An oval common-mode core hangs under the top plate of a wall-mounted static var generator, and five live mains bars pass through its eye. We need a holder for each end of it.

Datum: the core's centre, on the plate's underside.

- Core: 155 × 37 mm outside, 135 × 17 mm eye, 13 mm high, bonded flat against the plate with silicone. Its epoxy coat must not be cut.
- Plate: 1.5 mm thick and earthed, with a 4.8 mm hole on the core's long axis, 89 mm from the centre. A driver reaches it from above.
- Bars: the outermost edge is 60 mm from the centre. Keep 5.5 mm of air between live and earthed metal, and put no other metal through the eye.
- Room: the edge of a circuit board that carries mains lies 16.5 mm below the plate.

The core weighs about 0.3 kg. A 5 g transport knock gives 0.3 × 9.81 × 5 = 15 N, half at each end. Indoor air reaches 40 °C. Quantity: 2,400 a year.

The core has to hang from one hole at each end, with nothing entering its eye. A Z-shaped clip does this: a foot under the plate, a web past the core's end and a tongue beneath it. The clips do not stop the core sliding across the plate towards the bars; the silicone does.

It is 1.5 mm galvanised steel, laser cut, bent and tumbled. Tumbling breaks the edges that could cut the core's coat.

The tongue's upper face is 13 mm below the plate, level with the core's underside. It reaches 9 mm under the core and stops 1 mm short of the eye, so the clip and plate cannot form a shorted turn. That leaves 68.5 − 60 = 8.5 mm of air to the nearest bar. The tongue's underside is 14.5 mm below the plate, only 16.5 − 14.5 = 2 mm above the board's edge. Under each clip, the board's live copper must therefore stay at least 5.5 − 2 = 3.5 mm back from that edge.

The 5.4 mm hole takes an M4 clinch nut, so the screw can be driven from above without holding a loose nut.

The clip is 16 mm wide. With 7.5 N at the tongue's tip, the section through the hole sees 7.5 × 20.5 / (10.6 × 1.5² / 6) = 39 MPa, which is low for this steel.

The model, in build123d:

```python
"""Core clip. Holds one end of the EMC core under the top plate; its screw is at the origin."""

from math import radians, tan
from build123d import *

T = 1.5
BEND_R = 1.5
EMC_EYE, EMC_BUILD, EMC_H, EMC_SCREW_X = (135, 17), 10, 13, 89  # common-mode core round all five bars
CLINCH = {4: (5.4, 7.9, 2), 5: (6.4, 8.7, 2), 6: (8.7, 11, 4)}  # shank, body, height


def folded(plane, middle, start, end, t=T, r=BEND_R):
    """Bent sheet: its middle line in a plane, drawn from start to end along the plane's normal."""
    here, *points = map(Vector, middle)
    with BuildPart() as sheet:
        with BuildSketch(plane.offset(start)):
            with BuildLine():
                for corner, after in zip(points, points[1:]):
                    way_in, way_out = (corner - here).normalized(), (after - corner).normalized()
                    setback = (r + t / 2) * tan(radians(way_in.get_angle(way_out) / 2))
                    leg = Line(here, corner - way_in * setback)
                    here = corner + way_out * setback
                    TangentArc(leg @ 1, here, tangent=way_in)
                Line(here, points[-1])
            trace(line_width=t)
        extrude(amount=end - start, dir=plane.z_dir)
    return sheet.part


tip, under = EMC_EYE[0] / 2 + 1 - EMC_SCREW_X, -EMC_H - T / 2
web = tip + EMC_BUILD + T / 2
with BuildPart() as clip:
    add(folded(Plane.XZ, [(8, -T / 2), (web, -T / 2), (web, under), (tip, under)], -8, 8))
    Hole(CLINCH[4][0] / 2)

result = clip.part
```
